Under the 5 mm floor plate of a hospital delivery cart runs a spine that holds the battery and stiffens the plate; we need 400 a year. Measure from the centre of its underside, which may not go lower. The plate's underside is at height 105, and the drive motors' flanges come to 98 mm either side of the centre line. The battery, 160 x 264 mm and 8 kg, stands in the middle. Ribs meet it from both sides 130 mm ahead and behind. A sensor holder closes each end, held by M5 screws from the sides 362 mm from the centre, at heights 62 and 88. Two charging contacts, each 28 x 70 mm and 60 mm apart, reach down past the underside 285 mm ahead; their holder takes four M5 screws, 128 x 80 mm apart. A cable runs along it. The loaded body bends the spine with about 180 N m.

The spine has to be a container and a beam at once, so I fold it as a trough from 2 mm S235, laser cut with two bends, and weld its edges to the plate above.

It is 190 mm wide, which leaves 3 mm to the motor flanges and 13 mm beside the battery. At 105 mm high and 748 mm long it has a second moment of about 909,000 mm⁴ by itself. 180 N m then gives 180,000 x 76.7 / 909,000 = 15 MPa at the upper edges, before the plate helps.

The floor opening is 102 x 84 mm, 7 mm clear of the live contacts all round. Four 5.5 mm holes beside it take their holder. The flanks have 6 mm holes for the sensor holders' screws, and pairs of 10 x 4 mm slots that leave bridges for cable ties, so the loom needs no separate clips.

CAD program (build123d, mm):

```python
"""Keel."""

from build123d import *

SIDES = (1, -1)  # left, right
BELLY = 50
THIN = 2
PLATE_Z = 155
KEEL_X = 95
KEEL_Y = 374
WALL_TIES = (-190, -65, 65, 190)
KEEL_TIE_Z = 100
PAD = (28, 70, 5)
PAD_X = 30
PAD_Y = -285
CARRIER_SCREWS = (128, 80)
SENSOR_SCREWS = [(a * KEEL_X, 12 - KEEL_Y, z) for a in SIDES for z in (112, 138)]


def outline(corners):
    """A polygon from (x, y) or (x, y, radius) corners."""
    with BuildSketch() as sketch:
        with BuildLine():
            Polyline(*[c[:2] for c in corners], close=True)
        make_face()
        for x, y, radius in (c for c in corners if len(c) == 3):
            fillet(sketch.vertices().sort_by_distance((x, y, 0))[0], radius)
    return sketch.sketch


def folded(line, t):
    """The section of a sheet bent along its middle line, with an inside radius of one thickness."""
    points = [Vector(p) for p in line]
    ways = [(q - p).normalized() for p, q in zip(points, points[1:])]
    edges = {1: [], -1: []}
    for p, before, after in zip(points, ways[:1] + ways, ways + ways[-1:]):
        mitre = Vector(0, 0, 1).cross(before + after) * (t / 2 / (1 + before.dot(after)))
        turn = before.cross(after).Z
        for side, edge in edges.items():
            q = p + mitre * side
            edge.append((q.X, q.Y) if abs(turn) < 1e-6 else (q.X, q.Y, t if turn * side > 0 else 2 * t))
    return outline(edges[-1] + edges[1][::-1])


x, high = KEEL_X - THIN / 2, PLATE_Z - BELLY
section = Plane.XZ * folded([(-x, high), (-x, THIN / 2), (x, THIN / 2), (x, high)], THIN)
with BuildPart() as keel:
    extrude(section, KEEL_Y, both=True)
    with BuildSketch():
        with Locations((0, PAD_Y)):
            RectangleRounded(2 * PAD_X + PAD[0] + 14, PAD[1] + 14, 8)
            with GridLocations(*CARRIER_SCREWS, 2, 2):
                Circle(2.75)
    extrude(amount=THIN, mode=Mode.SUBTRACT)
    with BuildSketch(Plane.YZ):
        with Locations([(b * y, z - BELLY) for _, y, z in SENSOR_SCREWS[:2] for b in SIDES]):
            Circle(3)
        with Locations([(y, KEEL_TIE_Z - BELLY + a * 7) for y in WALL_TIES for a in SIDES]):
            SlotOverall(10, 4)  # bridges for cable ties
    extrude(amount=KEEL_X, both=True, mode=Mode.SUBTRACT)

result = keel.part
```
